Two hinged half covers protect the main mirror of a telescope when it is idle. They need something soft to shut on.

- The part lies on a flat aluminium plate with a round opening of 806 mm, through which the light passes. Nothing may reach into it.
- Shut, the two covers form a disc of 824 mm diameter, with its underside 12 mm above the plate.
- Hinge housings begin 420 mm from the middle.
- Each cover turns about a hinge 440 mm from the middle. Its drive can press it down with up to 28 N m before it slips.
- The covers keep dust off; a watertight joint is not asked for.
- Sun, dew, and -15 to 50 °C.

Production is 12 a year.

The covers are driven shut, so their seat must take the end of the stroke without noise or dents and allow for small errors in height. A plain ring of EPDM rubber does this and stands sun and damp.

The bore is 806 mm, level with the plate's opening, so no light is lost. The outside is 826 mm. The covers therefore bear on 9 mm of the 10 mm width, and the ring still clears the hinge housings by 7 mm.

Its thickness is 12 mm, the height at which the covers lie. The section is thus nearly square, which helps it resist folding over near the hinge, where the force is greatest.

The ring is glued to the plate, since screws in so narrow a band would stand in the covers' way. Water-jet cutting from sheet needs no mould, which twelve a year would not pay for; a laser would char rubber of this thickness.

The model, in FreeCAD:

```python
"""Cover rest. The leaves lie on it; they keep dust off the mirror, and don't seal.

Heights count from the telescope's tilting axis, which lies 170 below the plate's upper face.
"""

import FreeCAD as App
import Part
from FreeCAD import Vector

TUB_TOP = 170
APERTURE = 806
REST_D = 826
REST_T = 12

base = Vector(0, 0, TUB_TOP)
rest = Part.makeCylinder(REST_D / 2, REST_T, base).cut(Part.makeCylinder(APERTURE / 2, REST_T, base))

result = rest
Part.show(result)
```
